A pool robot's brush has two rollers on one fixed line, both free to turn on a 10 mm stainless rod. This hub closes the inner end of a roller and carries it on that rod. From the end of the roller's core, which is zero, the bore is 54.0 mm wide with a 0.8 mm chamfer and has a snap groove of 54.8 mm, 4.7 mm deep inside. Four keys in the bore, 2.3 mm wide at the mouth, stand inward to a radius of 25 mm and may carry a gate stub on their ends. A rubber sleeve of 67 mm ends flush with the core and must not creep off. The robot's centre plane is 3.8 mm beyond zero. Rollers must fill and drain with pool water; a jam loads the hub with 26 N. Yearly quantity: 60,000.

Acetal slides on wet steel and springs well, so one injection moulding can be bearing, snap and end disc.

The rod's bore is 22.5 mm long, from the disc to the end of a slim boss. It is 10.2 mm wide at the disc and opens inward by its draft, so a new hub bears on the rod only next to the disc. Over 1 mm of length, 26 N is 2.6 MPa, which is little for acetal that yields at about 60 MPa.

A spigot 12 mm deep enters the core. Four slots take the keys, so hub and roller turn together, and they also split the spigot into springs. A bead on these snaps into the groove. Pockets 0.7 mm deep under the disc clear the gate stubs.

The disc is 69 mm across and covers the whole end of the rubber sleeve, which holds the sleeve on. At 2.5 mm thick it stays 1.3 mm from the centre plane. Eight 7 mm holes through it let water in and air out.

The model, in CadQuery:

```python
"""Inner brush hub. Each roller is held endwise at its outer end; the 2.6 mm between the two rollers' inner hubs takes the scatter of the mouldings."""

import math
import cadquery as cq

LEAST_DRAFT, SHUT_OFF = 0.55, 4  # the last where a mould's steel shuts on steel
CORNER_R = 1.2
CORE_BORE = 27
KEYS = 4
CORE_LEAD, GATE_POCKET = 0.8, 0.7  # the chamfer at the core's mouth clears the radius on the hub; a pocket in the hub over each key clears the core's gate
DISC_R, DISC = 34.5, 2.5
FLOOD_HOLES, FLOOD_R, FLOOD_D = 8, 20.5, 7  # in each hub: the rollers fill and drain through them
ROD_D = 10


def bore(mouth, floor, d):
    """A cored hole with the least draft, d across at its floor."""
    depth = floor - mouth
    mouth_r = d / 2 + depth * math.tan(math.radians(LEAST_DRAFT))
    return cq.Workplane(obj=cq.Solid.makeCone(mouth_r, d / 2, depth, cq.Vector(0, 0, mouth)))


def turned(*points):
    """A ring about z from its section, as (r, z); a third size rounds that corner."""
    outline = [(r, z) for r, z, *_ in points]
    section = cq.Sketch().polygon([*outline, outline[0]])
    for r, z, radius in (point for point in points if len(point) == 3):
        section = section.reset().vertices(cq.selectors.NearestToPointSelector((r, z, 0))).fillet(radius)
    return cq.Workplane("XZ").placeSketch(section.reset()).revolve(360, (0, 0, 0), (0, 1, 0))


def bead(play, end):
    """The section of a hub's bead, or of its groove, below the core's end."""
    return [(CORE_BORE + play + out, end - down) for out, down in ((0, 4), (0.45, 4.7), (-0.03, 7))]


def key_slot(start, end):
    return (
        cq.Workplane("YZ", origin=(start, 0, 0))
        .polyline([(-1.3, 0), (1.3, 0), (1.5, -13), (-1.5, -13)])
        .close()
        .extrude(end - start)
    )


def brush_plug():
    """The hub's disc on z = 0, and under it the keyed spigot whose bead snaps into the core."""
    plug = turned((0, DISC), (DISC_R - 0.8, DISC), (DISC_R, DISC - 0.8), (DISC_R, 0), (CORE_BORE - 0.03, 0, CORE_LEAD), *bead(-0.07, 0),
                  (CORE_BORE - 0.4, -12), (CORE_BORE - 2.2, -12), (CORE_BORE - 2.4, 0, CORNER_R), (7.8, 0, CORNER_R), (7.4, -20), (0, -20))

    slot = key_slot(20, 30)
    pocket = (
        cq.Workplane("XY", origin=(CORE_BORE - 0.8, 0, 0))
        .rect(2.8, 2.6)
        .extrude(GATE_POCKET, taper=SHUT_OFF)
    )
    for k in range(KEYS):
        angle = 360 * k / KEYS
        plug = plug.cut(slot.rotate((0, 0, 0), (0, 0, 1), angle))
        plug = plug.cut(pocket.rotate((0, 0, 0), (0, 0, 1), angle))

    flood_holes = (
        cq.Workplane("XY", origin=(0, 0, -2))
        .polarArray(FLOOD_R, 180 / FLOOD_HOLES, 360, FLOOD_HOLES)
        .circle(FLOOD_D / 2)
        .extrude(DISC + 3)
    )
    return plug.cut(flood_holes)


result = brush_plug().cut(bore(-21, 5, ROD_D + 0.15))
```
